Each wheel of a tracked pool robot is open on its outer side. A cover is needed that closes it and stops the rubber track from creeping off outward.

Datum: wheel axis, at the rim's outer end; Z outward.

- Rim: bore 139 mm.
- Web: from Z −16.3 to −19.3, with four windows 6.4 mm wide in X at X ±12, reaching from 18.8 to 22 mm on either side in Y.
- Track: its edge runs at Z −0.5. The band lies between radii 77.5 and 80.5 mm and pushes outward with up to 7 N in turns.
- Axle end: reaches Z −1.1 within a radius of 8 mm.
- Neighbouring fixed panel: begins at radius 82 mm.
- Standing out: 8 mm at most.
- It goes on by hand, after wheel and track, and the owner should see from the pool's edge that the wheel turns.
- Pool water and sun; 80,000 a year.

Without tools or loose fasteners at 80,000 a year, snap hooks are the natural choice, so this is one ABS moulding. Plain ABS turns brittle in the sun, so the grade must be UV-stabilised.

The disc has a radius of 80 mm. It overlaps the track's band by 2.5 mm and still clears the fixed panel by 2 mm. It stands out 5.7 mm, with a sloping edge.

Four hooks pass through the web's windows and catch behind it with 0.7 mm barbs that face outward. They are about 20 mm long and 2.3 mm thick at the root, so snapping in strains them by only 1.5 × 2.3 × 0.7 / 20² = 0.6%. Two slides in the mould form their outer faces. Six short tabs centre the cover in the rim's bore to about 0.3 mm. In Y the hooks touch first: they pass the windows' outer edges with only 0.1 mm to spare, and bend by 0.2 mm before the tabs bear.

A six-pointed star of ribs stands between twelve pockets 3.5 mm deep. It shows the rotation. The wall follows the pockets at about 2.2 mm, and the folds stiffen the disc.

The part in FreeCAD (millimetres):

```python
"""Wheel cover, about the wheel's axis, with z outward. The brief's datum, the rim's outer end, is at z = 39.3."""

import math
import FreeCAD as App
import Part
from FreeCAD import Vector

UP, DOWN = Vector(0, 0, 1), Vector(0, 0, -1)
RIM_R = 69.3
WEB = (20.0, 23.0)
RIM = (7.3, 39.3)
COVER_R, COVER_FACE, COVER_WALL, STAR_R, STAR_RIB, STAR_DEPTH = 80.0, 45.0, 2.2, 70.0, 7.0, 3.5
HOOKS, HOOK_W, HOOK_T, BARB = (12.0, 21.0), 6.0, 2.0, 0.7


def polar(r, degrees, z=0.0):
    return Vector(r * math.cos(math.radians(degrees)), r * math.sin(math.radians(degrees)), z)


def outline(points, z=0.0):
    """A closed wire through corners, at height z."""
    corners = [Vector(p.x, p.y, z) for p in points]
    return Part.makePolygon(corners + corners[:1])


def grown(points, by):
    """The corners of a convex, anticlockwise outline, with each side moved out."""
    corners = []
    for before, p, after in zip(points[-1:] + points[:-1], points, points[1:] + points[:1]):
        a, b = (p - before).normalize(), (after - p).normalize()
        corners.append(p + (a - b) * (by / a.cross(b).z))
    return corners


def prism(points, root, tip, draft):
    """The outline, drawn from height root to height tip; it narrows on the way."""
    inset = abs(tip - root) * math.tan(math.radians(draft))
    return Part.makeLoft([outline(points, root), outline(grown(points, -inset), tip)], True, True)


def rib(xs, ys, root, tip, draft=0.6):
    (x0, x1), (y0, y1) = sorted(xs), sorted(ys)
    return prism([Vector(x0, y0), Vector(x1, y0), Vector(x1, y1), Vector(x0, y1)], root, tip, draft)


def across(points, xs):
    """A side view (y, z), drawn along x."""
    corners = [Vector(xs[0], y, z) for y, z in points]
    return Part.Face(Part.makePolygon(corners + corners[:1])).extrude(Vector(xs[1] - xs[0], 0, 0))


def hook_places():
    return [App.Placement(Vector(x, k * HOOKS[1], 0), App.Rotation(UP, 90 - 90 * k)) for x in (-HOOKS[0], HOOKS[0]) for k in (-1, 1)]


def star_pockets(grow):
    """Six kites, and the six sectors between the star's points."""
    knee, point = Vector(29, 12.7, 0), Vector(STAR_R - 0.5, 2.2, 0)
    kite = [Vector(11.5, -2.6, 0), Vector(knee.x, -knee.y, 0), Vector(point.x, -point.y, 0), point, knee, Vector(11.5, 2.6, 0)]
    normal = (point - knee).normalize().cross(DOWN)
    reach = normal.dot(knee) + STAR_RIB
    apex = polar(reach / normal.dot(polar(1, 30)), 30)
    half = 30 - math.degrees(math.atan2(normal.y, normal.x) - math.acos(reach / STAR_R))
    a, b = polar(STAR_R, 30 - half), polar(STAR_R, 30 + half)
    # The wedge runs past the sector's arc, and a cone trims it
    wedge = [apex, a * 2 - apex, b * 2 - apex]
    depth = STAR_DEPTH + grow
    floor = COVER_FACE - depth
    radius = STAR_R + grow
    cone = Part.makeCone(radius - depth * math.tan(math.radians(12)), radius, depth, Vector(0, 0, floor))
    pockets = [
        prism(grown(kite, grow), COVER_FACE, floor, 12),
        prism(grown(wedge, grow), COVER_FACE, floor, 12).common(cone),
    ]
    return [pocket.rotated(Vector(0, 0, 0), UP, angle) for angle in range(0, 360, 60) for pocket in pockets]


back = RIM[1]
room = Part.makeCone(COVER_R - 3.2, COVER_R - 7, COVER_FACE - COVER_WALL - back, Vector(0, 0, back))
room = room.cut(star_pockets(COVER_WALL))

cover = Part.makeCylinder(COVER_R, 1.3, Vector(0, 0, back))
cover = cover.fuse(Part.makeCone(COVER_R, COVER_R - 6.3, COVER_FACE - back - 1.3, Vector(0, 0, back + 1.3))).removeSplitter()
cover = cover.cut([room] + star_pockets(0))

# Tabs that centre it in the rim, and hooks that snap through the web
tab = rib((RIM_R - 2, RIM_R - 0.1), (-3, 3), back + 1, back - 3.5, 3)
tabs = [tab.rotated(Vector(0, 0, 0), UP, a) for a in range(30, 360, 60)]
t, catch = HOOK_T / 2, WEB[0] - 0.05
barb = across([(0, catch), (t + BARB - 0.2, catch), (t + BARB, catch - 0.2), (t + BARB, catch - 0.9), (0.3, catch - 3.2), (0, catch - 3.2)], (-2.6, 2.6))
hook = rib((-HOOK_W / 2, HOOK_W / 2), (-t - 0.2, t + 0.1), back + 1, catch - 3.2).fuse(barb).removeSplitter()
hooks = [hook.transformed(place.toMatrix()) for place in hook_places()]

result = cover.multiFuse(tabs + hooks).removeSplitter()
Part.show(result)
```
